Fitters need to see at a glance when the robot's turntable stands at zero. Design the fixed half of that mark; 400 a year.

It sits on the flat top of the base. The datum is the midpoint between two M3 threads, 16 mm apart on a line tangential to the turntable. The turning axis is 143 mm away. The turntable's rim has a radius of 135 mm, so it passes 8 mm inward of the datum, and carries a 3 mm round mark 8.5 mm above the base.

A stop lug sweeps over the spot 4 mm above the base, and must clear the part and its M3 button heads, which are 1.65 mm high. The mark should be readable to about 0.2° and be adjustable slightly when it is set. There is no load. Expect spatter, dust and wiping with solvent.

The mark must stay legible without paint, so I use bare 304 stainless sheet. It is laser-cut to 26 x 12 mm with 2 mm corners, then tumbled to take off the burr.

At 0.8 mm thick, plate and button heads stand 2.45 mm high, which clears the lug at 4 mm. The 12 mm width ends 2 mm short of the rim.

The line is engraved in the middle, 8 mm long in the radial direction, so that it points at the rim's mark. It is 0.3 mm wide; at 143 mm radius that is 0.12°. A depth of 0.3 mm leaves 0.5 mm of sheet beneath and survives wiping.

The two holes are 3.4 mm for M3. Their play lets the plate shift 0.2 mm either way, about 0.08°, before the screws are tightened.

The model, in FreeCAD:

```python
"""Zero plate."""

import FreeCAD as App
import Part
from FreeCAD import Vector

CLEARANCE = {3: 3.4, 4: 4.5, 5: 5.5, 6: 6.6, 8: 9, 10: 11}

ZERO_PLATE = (26, 12, 0.8)
ZERO_PLATE_SCREWS = [(-8, 0), (8, 0)]
ZERO_TICK = (8, 0.3)  # length, width and depth of the engraved tick

length, width, t = ZERO_PLATE
plate = Part.makeBox(length, width, t, Vector(-length / 2, -width / 2, 0))
plate = plate.makeFillet(2, [e for e in plate.Edges if e.BoundBox.ZLength > t / 2])

holes = [Part.makeCylinder(CLEARANCE[3] / 2, t + 2, Vector(x, y, -1)) for x, y in ZERO_PLATE_SCREWS]
tick = Part.makeBox(ZERO_TICK[1], ZERO_TICK[0], 2 * ZERO_TICK[1],
                    Vector(-ZERO_TICK[1] / 2, -ZERO_TICK[0] / 2, t - ZERO_TICK[1]))
mark = plate.cut(holes + [tick])

result = mark
Part.show(result)
```
